A drone's tilting camera turns in two split bearings. The rear half of each belongs to a fixed bracket; this part is the front half on the left, and holds the camera in.

Datum: middle of the tilt axis; x left, y up, z forward.

1. The fixed half ends at z 0. It spans x 18.4 to 26.0 with an outer radius of 9.7, and is hollow inside 1 mm walls.
2. It has a boss for a 1.4 screw, 5 long, at x 22.2, y 5.4.
3. The camera's journal is 6.6 in diameter and ends at x 19.7. The camera's side is at x 18.0.
4. Four thin leads leave the journal's end and turn aft at x 21.1. They twist through 90° and must not be pinched.
5. A finger on the camera pushes this bearing forward with up to 5 N.
6. It is in full view, so it should continue the fixed half's outline.

Plan for 100,000 a year.

The brief asks for half a bearing that also looks like half a wheel. Moulded ABS gives both in one shot, drawn forward.

The outside is a half disc of 9.7 mm radius with bevelled edges, so it carries on from the fixed half. Inside it is hollow, with walls of about 1 mm, which leaves the leads room to turn aft. The inner wall has a half-round seat of 6.85 mm, an eighth of a millimetre clear of the journal all round.

One screw holds it. Its head lies sunk in a well on a 1.4 mm seat, so 3.6 mm of thread is left for the boss. A push at the axis pries about the upper rim and loads the screw with about 5 × 9.7 / 4.3 = 11 N, which is little for that thread.

A single screw would let the cap turn, so a tongue at the bottom reaches 1.2 mm into the fixed half. The hollow there is 5.6 mm wide. With a tip of 4.4 mm, low down by the hollow's bevel, the cap could still turn almost 2°. That would shift the lower rim by 0.5 mm, a step in full view and enough to touch the camera's side, 0.4 mm away. So the tip spans x 19.5 to 24.9 and lies above the bevel, with about 0.1 mm on each side. The cap can then turn less than half a degree about its screw, which shifts the lower rim by about 0.1 mm. Ahead of z 0 the tongue runs into the side walls, and at z 0 it stands 1.3 mm off the rim, so the mould needs no thin steel beside it and the rim isn't thickened there, where a sink would show.

The model, in FreeCAD:

```python
"""Left cheek cap."""

import math

import FreeCAD as App
import Part
from FreeCAD import Vector

DRAFT = 0.6
SMALL_SCREW = dict(d=1.4, head=2.7, high=1.15, pilot=1.1, clear=1.7, boss=3.0, sink=3.3)
CHEEK_IN = 18.4
CHEEK_OUT = 26
CHEEK_R = 9.7
CHEEK_SCREW = (22.2, 5.4)
CAP_SEAT = 1.4
POD_JOURNAL = 6.6


def lean(height, angle=DRAFT):
    return abs(height) * math.tan(math.radians(angle))


def rectangle(x0, x1, y0, y1, z):
    return Part.makePolygon([Vector(x0, y0, z), Vector(x1, y0, z), Vector(x1, y1, z), Vector(x0, y1, z), Vector(x0, y0, z)])


def rib(x0, x1, y0, y1, z0, z1, draft=DRAFT):
    by = lean(z1 - z0, draft)
    return Part.makeLoft([rectangle(x0, x1, y0, y1, z0), rectangle(x0 + by, x1 - by, y0 + by, y1 - by, z1)], True, True)


def post(at, d, z0, z1, draft=DRAFT):
    """A boss or core pin, d across at z0, narrowing toward z1."""
    wide, narrow = d / 2, d / 2 - lean(z1 - z0, draft)
    low, high = (wide, narrow) if z1 > z0 else (narrow, wide)
    return Part.makeCone(low, high, abs(z1 - z0), Vector(at[0], at[1], min(z0, z1)))


def rod(at, d, z0, z1):
    return Part.makeCylinder(d / 2, z1 - z0, Vector(at[0], at[1], z0))


def axle(d, x0, x1):
    return Part.makeCylinder(d / 2, x1 - x0, Vector(x0, 0, 0), Vector(1, 0, 0))


def wheel(x0, x1, r, edge, way):
    """Half a disc about the tilt axis with bevelled edges, ahead of it (way 1) or behind it."""
    profile = [(0, x0), (r - edge, x0), (r, x0 + edge), (r, x1 - edge), (r - edge, x1), (0, x1), (0, x0)]
    face = Part.Face(Part.makePolygon([Vector(x, 0, -radius) for radius, x in profile]))
    whole = face.revolve(Vector(0, 0, 0), Vector(1, 0, 0), 360)
    return whole.common(rib(x0, x1, -r - 1, r + 1, 0, way * (r + 1), 1))


def make_left_cheek_cap():
    cap = wheel(CHEEK_IN, CHEEK_OUT, CHEEK_R, 0.9, 1)
    cap = cap.cut(wheel(CHEEK_IN + 1.15, CHEEK_OUT - 1.15, CHEEK_R - 1, 0.4, 1))
    cap = cap.cut(axle(POD_JOURNAL + 0.25, CHEEK_IN - 1, CHEEK_IN + 1.5)).removeSplitter()
    inside = wheel(CHEEK_IN + 0.5, CHEEK_OUT - 0.5, CHEEK_R - 0.5, 0.65, 1)
    cap = cap.fuse(post(CHEEK_SCREW, 6.1, 11, 0).common(inside)).removeSplitter()
    cap = cap.cut(post(CHEEK_SCREW, SMALL_SCREW["sink"] + 0.25, 11, CAP_SEAT))
    cap = cap.cut(rod(CHEEK_SCREW, SMALL_SCREW["clear"], -1, 5))
    tongue = rib(CHEEK_IN + 1.02, CHEEK_OUT - 1.02, -7.5, -6.5, 7, -1.2)  # keeps it from turning, and runs into the side walls
    outside = Part.makeBox(40, 12, 11.5, Vector(0, -12, 0.5)).cut(inside)
    return cap.fuse(tongue.cut(outside)).removeSplitter()


result = make_left_cheek_cap()
Part.show(result)
```
